Two flywheels help a switch shaft through its 90 degree snap. When the shaft stops dead, they should slip on at about 26 N·m instead of hammering it. Design the hub that carries them.

It sits on a 19 mm hexagon shaft between two cams whose facing sides are 84 mm apart, and may not jam them. Midway between the cams, the flywheels (27 mm bore, 10 mm thick) are pulled toward each other by four sprung M8 bolts on a 76 mm circle, 970 N each. The bolts pass through 9 mm holes.

Close to each cam, a sliding plate with a 27.4 mm wide slot is guided by this hub and presses on it sideways with about 0.3 kN, or 1 kN if the drive stalls. Grease is allowed; the hub is out of reach once built in. 200 a year.

Flywheels and slotted plates both rub on this piece, and all of them are steel. Phosphor bronze runs well on greased steel, so one turned part serves as hub, clutch disc and guide.

A flange 60 mm across and 4 mm thick stands in the middle, and the flywheels grip it from both sides. It stays 3.5 mm inside the bolt holes. With 4 × 970 N, two faces, a mean radius of 23 mm and a greased friction of 0.15, it slips at 3880 × 2 × 0.023 × 0.15 = 27 N·m, near enough to the 26 asked. The true friction needs a test.

The barrel is 26.95 mm, which fits the flywheels' bore and guides the slots. Its length of 83.2 mm leaves 0.4 mm at each cam.

The 19.1 mm hexagon is needed only over 44 mm. Beyond that a 22.5 mm bore clears the shaft's corners, which makes broaching easier.

CAD program (build123d, mm):

```python
"""Flywheel hub. Spaces the two cams and guides their yokes; the flywheels grip its flange."""

from build123d import *

DECK_PITCH = 90
HEX = 19
RUN_PLAY = 0.05
HEX_HOLE = HEX + 0.1
END_PLAY = 0.4
CAM_T = 6
SPACER_D = 27
SLIP_D = 60
SLIP_T = 4
SLIP_HEX_L = 44
SLIP_BORE = 22.5
ON = (Align.CENTER, Align.CENTER, Align.MIN)
CUT = Mode.SUBTRACT


def discs(places, d):
    with BuildSketch() as sketch:
        with Locations(*places):
            Circle(d / 2)
    return sketch.sketch


def disc(d):
    return discs([(0, 0)], d)


def hexagon(flats):
    with BuildSketch() as sketch:
        RegularPolygon(flats / 2, 6, major_radius=False)
    return sketch.sketch


def at_z(z, sketch):
    return Pos(0, 0, z) * sketch


def pierce(sketch):
    """Cuts the sketch right through the piece that is being built."""
    extrude(sketch, 1000, both=True, mode=CUT)


length = DECK_PITCH - CAM_T - 2 * END_PLAY
with BuildPart() as piece:
    Cylinder((SPACER_D - RUN_PLAY) / 2, length, align=ON)
    chamfer(piece.edges().filter_by(GeomType.CIRCLE), 0.5)
    extrude(at_z(length / 2, disc(SLIP_D)), SLIP_T / 2, both=True)
    pierce(hexagon(HEX_HOLE))
    extrude(at_z(SLIP_HEX_L, disc(SLIP_BORE)), length, mode=CUT)

result = piece.part
```
